The back of a manikin's skull comes off for access and must close airtight, because microphones sit inside. Datum: the middle of the ear axis, y to the rear.

The cap meets the rigid face shell on a plane through y = 47 that leans forward 16 degrees, and continues its skin, which reaches 96 behind and 130 above the datum. In that plane (x across, y up the plane from the ear axis's height) the shell has M3 inserts at (0, 124), (±59, 30) and (0, -38). Round each is a seat 1 deep and 7.4 wide, 0.6 longer toward the middle. A foam gasket lies 1.5 to 3.9 inside the skin and is squeezed flush with the shell's face.

Inside, a chamber reaches back: it is 98 x 72 at y = 46, centred 59 above the datum, and ends 64 x 44 at y = 68, centred 52 above. Someone may lift the manikin by this piece alone: 180 N. Room air varies from dry to damp. 120 a year.

A domed shell with deep screw wells, 120 times a year: I print it in nylon powder and paint it. The wall is 3 mm, which leaves the chamber free, and thickens to a 5.5 mm rim that covers the gasket.

Screw holes would leak, so each screw sits at the floor of a closed tube, 11 mm outside and 6.5 inside, which opens only to the outer skin. The floor is 4 mm thick, and the screw's head covers the hole in it; how tight that is must be tested.

Nylon swells in damp air, by an estimated 0.3 mm over the 118 mm between the side screws, while the shell doesn't. So the 3.4 mm screw holes are slots, 0.6 longer toward the middle, like the seats. A 7 mm peg, 0.8 high, under each boss stands in its seat. The cap can grow each way and stays centred. Lifting by the cap pushes mostly along the joint, where the two side pegs carry it. As drawn, each peg tapers to 6.4 mm at its tip, so only its root meets the seat's straight wall. Nylon yields at about 45 MPa, so 90 N needs 2 mm², a band 0.3 mm high, and crushes the root by about 0.1 mm. The pegs must be made straight, 7 mm over their whole height, before the cap is printed: 90 N on 7 x 0.8 mm is then 16 MPa.

The model, in CadQuery:

```python
"""Skull cap. Stands on its parting plane, with a rim over the gasket; each screw lies at the floor of a closed tube.
The origin is in that plane, 47 behind the middle of the ear axis; y runs up the plane, and z points away from the face shell."""

import math
import cadquery as cq

HEAD_FULL = 2.25
CAP_WALL = 3
HEAD_ROWS = (  # height, half width, front, back
    (-88, 7, -76, -63), (-85, 20, -85, -46), (-79, 33, -92, -24), (-70, 45, -97, 6), (-58, 55, -99, 39),
    (-42, 62, -100, 65), (-23, 67, -101, 82), (-3, 71, -101, 91), (17, 74, -101, 95), (36, 75.5, -100, 96))
CROWN, DOME_FULL, DOME_RISE = 130, (2.8, 2.4), (20, 38, 54, 68, 80, 88, 92.5, 93.9)  # fullness from the front and from the side; sections above the last row
SPLIT_Y, SPLIT_TILT = 47, 16  # where the skull cap parts
CAP_SCREWS = ((0, 124), (-59, 30), (0, -38), (59, 30))  # in the parting plane
CAP_BOSS_D, CAP_SEAT, CAP_SINK_D, CAP_RIM = 11, 4, 6.5, 5.5
CAP_PEG_D = 7
CAP_PEG_SEAT = 1
CAP_FLOAT = 0.6  # seats and screw holes are that much longer toward the cap's middle and away from it, so that it swells freely and stays centred
CLEARANCE = {3: 3.4, 4: 4.5, 5: 5.5}


def sin(degrees):
    return math.sin(math.radians(degrees))


def cos(degrees):
    return math.cos(math.radians(degrees))


SPLIT = cq.Plane(origin=(0, SPLIT_Y, 0), xDir=(-1, 0, 0), normal=(0, cos(SPLIT_TILT), sin(SPLIT_TILT)))


def loop(points):
    """A smooth closed curve through the points."""
    parameters = [k / len(points) for k in range(len(points) + 1)]
    return cq.Wire.assembleEdges([cq.Edge.makeSpline(points, periodic=True, parameters=parameters)])


def head_section(z, half, front, back):
    """Points round a level section, which is a little fuller than an ellipse."""
    def bulge(v):
        return math.copysign(abs(v) ** (2 / HEAD_FULL), v) if abs(v) > 1e-9 else 0
    return [cq.Vector(half * bulge(sin(a)), (front + back) / 2 + (back - front) / 2 * bulge(cos(a)), z) for a in range(0, 360, 18)]


def head_body(inset=0):
    """Skull and jaw as one solid, that far inside the skin."""
    brow, half, front, back = HEAD_ROWS[-1]
    middle, long = (front + back) / 2, (back - front) / 2
    shares = [[math.sqrt(1 - (rise / (CROWN - brow)) ** n) for n in DOME_FULL] for rise in DOME_RISE]
    dome = [(brow + rise, half * a, middle - long * b, middle + long * b) for rise, (a, b) in zip(DOME_RISE, shares)]
    chin, *sections, crown = [head_section(*row) for row in (*HEAD_ROWS, *dome)]
    if inset:
        skin, rise = head_skin(), cq.Vector(0, 0, inset)
        chin, crown = [p + rise for p in chin], [p - rise for p in crown]
        sections = [[p - skin.normalAt(p) * inset for p in section] for section in sections]
    return cq.Solid.makeLoft([loop(section) for section in (chin, *sections, crown)])


def head_skin():
    return max(head_body().Faces(), key=lambda face: face.Area())


def seam(inset):
    """The outline of the skull in the cap's parting plane, that far inside the skin."""
    parting = cq.Face.makePlane(400, 400).moved(SPLIT.location)
    section = head_body().intersect(parting).clean()
    outline = SPLIT.toLocalCoords(section).Faces()[0].outerWire()
    middle = outline.Center()
    count, points = 32, []
    for k in range(count):
        point = outline.positionAt(k / count)
        normal = outline.tangentAt(k / count).cross(cq.Vector(0, 0, 1))
        normal = normal * math.copysign(1, normal.dot(point - middle))
        points.append(point - normal * inset)
    return loop([cq.Vector(p.x, p.y, 0) for p in points])


def cap_slots(width):
    """A slot at each screw of the skull cap."""
    return (
        cq.Workplane("XY", origin=(0, 0, -CAP_SEAT))
        .pushPoints([(x, y) for x, y in CAP_SCREWS if x])
        .slot2D(width + CAP_FLOAT, width)
        .pushPoints([(x, y) for x, y in CAP_SCREWS if not x])
        .slot2D(width + CAP_FLOAT, width, 90)
        .extrude(2 * CAP_SEAT)
    )


tall = 60
above = cq.Workplane("XY").box(400, 400, 200, centered=(True, True, False))

rim = cq.Workplane(obj=seam(CAP_RIM)).toPending().extrude(2 * CAP_WALL).translate((0, 0, -CAP_WALL))
bosses = cq.Workplane("XY", origin=(0, 0, -1)).pushPoints(CAP_SCREWS).circle(CAP_BOSS_D / 2).extrude(tall)
room = (
    cq.Workplane(obj=SPLIT.toLocalCoords(head_body(CAP_WALL)))
    .intersect(above.translate((0, 0, CAP_WALL)))
    .union(rim)
    .cut(bosses)
)

peg = cq.Solid.makeCone(CAP_PEG_D / 2, CAP_PEG_D / 2 - 0.3, CAP_PEG_SEAT - 0.2, dir=cq.Vector(0, 0, -1))
pegs = cq.Workplane("XY").pushPoints(CAP_SCREWS).eachpoint(peg)
sinks = cq.Workplane("XY", origin=(0, 0, CAP_SEAT)).pushPoints(CAP_SCREWS).circle(CAP_SINK_D / 2).extrude(tall)
cap = (
    cq.Workplane(obj=SPLIT.toLocalCoords(head_body()))
    .intersect(above)
    .cut(room)
    .union(pegs)
    .cut(sinks)
    .cut(cap_slots(CLEARANCE[3]))
)

result = cap
```
